- Two drone packs rest on this part, over a 4 mm foam pad that is stuck to it and covers its screws' heads. Together they are 210 x 161 mm and weigh 5.5 kg; a full-thrust climb makes that about 240 N.
- It lies on the frame's upper plate and bridges a window there, 198 x 96 mm, under which the electronics sit.
- Datum: the packs' centre; x toward the tail.
- Screw places, M3 from above: x = -59, 13 and ±100, each at y = ±55.
- Straps rise beside the packs, through slots that begin at y = ±79.7.
- For service it must lift out through an opening of 262 x 166 mm.
- Outdoor equipment, -20 to 50 °C; every gram counts. 150 a year.

A flat sheet does this job, so it is laser-cut from 1.5 mm 7075, its edges brushed and anodised.

At 209 x 158 mm it supports nearly the whole of both packs, stays inside the straps' slots and leaves 4 mm each side in the 166 mm opening. Once the pad is peeled off, eight screws release it and lay the electronics open.

Eight windows of 38 x 46 mm save mass. Three cross ribs of 14 mm and two edges of 7.5 mm remain, 57 mm in all. About 143 N of the load lies over the 96 mm gap below. As a simple beam that is 1.7 N m on 21 mm³, or 80 MPa, well within the alloy even if the stiff packs give no help.

The windows end 6 mm short of the screws' centres, so each screw row keeps an unbroken strip.

The model, in FreeCAD:

```python
"""Battery tray. Comes out through the hatch, and so lays the boards open.."""

import FreeCAD as App
import Part
from FreeCAD import Vector

CORNERS = [(-1, -1), (1, -1), (1, 1), (-1, 1)]
CLEAR = {2.5: 2.9, 3: 3.4, 4: 4.5}
PLATE = 1.5
GIMBAL_X = -23
INNER_Y = 55
HANGER_X = (GIMBAL_X - 36, GIMBAL_X + 36)
TRAY_X = 100
HANGERS = [(x, y) for x in HANGER_X for y in (-INNER_Y, INNER_Y)]  # the four middle screws, on 72 x 110
TRAY_SCREWS = HANGERS + [(sx * TRAY_X, sy * INNER_Y) for sx, sy in CORNERS]
TRAY, TRAY_WINDOWS = (209, 158, 6), [(x, y, 38, 46) for x in (-78, -26, 26, 78) for y in (-26, 26)]


def rounded_plate(length, width, radius, x=0, y=0):
    """A plate centred on (x, y), with its upright edges rounded."""
    box = Part.makeBox(length, width, PLATE, Vector(x - length / 2, y - width / 2, 0))
    upright = [e for e in box.Edges if abs(e.CenterOfMass.z - PLATE / 2) < 1e-6]
    return box.makeFillet(radius, upright)


windows = [rounded_plate(length, width, 8, x, y) for x, y, length, width in TRAY_WINDOWS]
holes = [Part.makeCylinder(CLEAR[3] / 2, PLATE, Vector(x, y, 0)) for x, y in TRAY_SCREWS]
tray = rounded_plate(*TRAY).cut(windows + holes)

result = tray
Part.show(result)
```
